The right end of a field weeder's welded beam has a window, closed by a flap door over the switchgear. This member forms the head of that window and carries the door.

- It joins two upright posts of 60 mm square tube, 830 mm apart, and is welded to both.
- The door's hinge lies on its outer face, with ten M4 screws at 60 mm pitch. The first is 232 mm from the rear post, and all are 13.5 mm above the window's upper edge.
- A corner gusset is welded along the front 170 mm of its top.
- The door weighs about 3 kg, and its friction hinge holds with 4 N m.
- Screws can only be fitted from outside.
- It works outdoors in rain and dust. Sixty are needed a year.

The member ties two posts and holds a light door, so a length of the posts' own 60 × 60 × 4 tube in S355 does both jobs and gives flush faces for welding. It is sawn square to 830 mm.

Nobody can reach a nut inside a closed tube, so the hinge screws go into threads in the wall. At a pitch of 0.7 mm, 4 mm of wall gives an M4 screw more than five turns, which is plenty for a 3 kg door. The row stands 13.5 mm above the lower edge, clear of the 6 mm corner radius, so the hinge leaf lies flat.

Both ends are welded shut. A 5 mm hole in the underside, 50 mm from the rear end, lets the hot air out.

The model, in build123d:

```python
"""Right hinge tube. z runs forward from its rear end, y points up, and its outer face looks to -x."""

import math
from build123d import *

CAGE_D = 950
CAGE_TOP = 1410
TUBE, TUBE_WALL = 60, 4
WINDOW_TOP = CAGE_TOP - TUBE
SIDE_L = CAGE_D - 2 * TUBE
VENT_D, VENT_AT = 5, 50  # lets the air out of a tube that is welded shut
LOCKER = (828, 189, 140, 2)
MULLION_AT = -240
DOOR_AT = (LOCKER[0] / 2 + MULLION_AT) / 2
HINGE_L = 600
HINGE_PITCH = 60
HINGE_SCREW_Y = 14
HINGE_Z = WINDOW_TOP - 0.5
X = Vector(1, 0, 0)
Z = Vector(0, 0, 1)
HANGING = (Align.CENTER, Align.CENTER, Align.MAX)


def grid(xs, ys):
    return [(x, y) for x in xs for y in ys]


def row(count, pitch):
    return [(k - (count - 1) / 2) * pitch for k in range(count)]


def holes(plane, spots, d, depth):
    """Plain holes into the open part, from a plane whose normal points out of it."""
    with Locations(plane), Locations(*spots):
        Cylinder(d / 2, depth, align=HANGING, mode=Mode.SUBTRACT)


def tube(w, h, wall, length, mitres=(0, 0), vent=False, vent_at=VENT_AT):
    """Hollow section along z from 0; a mitre leaves the +x side longer."""
    with BuildPart() as bar:
        with BuildSketch(Plane.XY.offset(-w)):
            RectangleRounded(w, h, 1.5 * wall)
            RectangleRounded(w - 2 * wall, h - 2 * wall, 0.5 * wall, mode=Mode.SUBTRACT)
        extrude(amount=length + 2 * w)
        for z, way, mitre in zip((0, length), (1, -1), mitres):
            split(bisect_by=Plane((0, 0, z), z_dir=(math.tan(math.radians(mitre)), 0, way)), keep=Keep.TOP)
        if vent:
            holes(Plane.XZ.offset(h / 2), [(0, vent_at)], VENT_D, wall)
    return bar.part


def make_side_tube():
    return tube(TUBE, TUBE, TUBE_WALL, SIDE_L, vent=True)


HINGE_SCREWS = row(HINGE_L // HINGE_PITCH, HINGE_PITCH)
s = 1

with BuildPart() as head:
    add(make_side_tube())
    holes(Plane((-s * TUBE / 2, HINGE_Z + HINGE_SCREW_Y - WINDOW_TOP - TUBE / 2, SIDE_L / 2 + DOOR_AT), x_dir=Z, z_dir=-X * s), grid(HINGE_SCREWS, [0]), 4, TUBE_WALL)

result = head.part
```
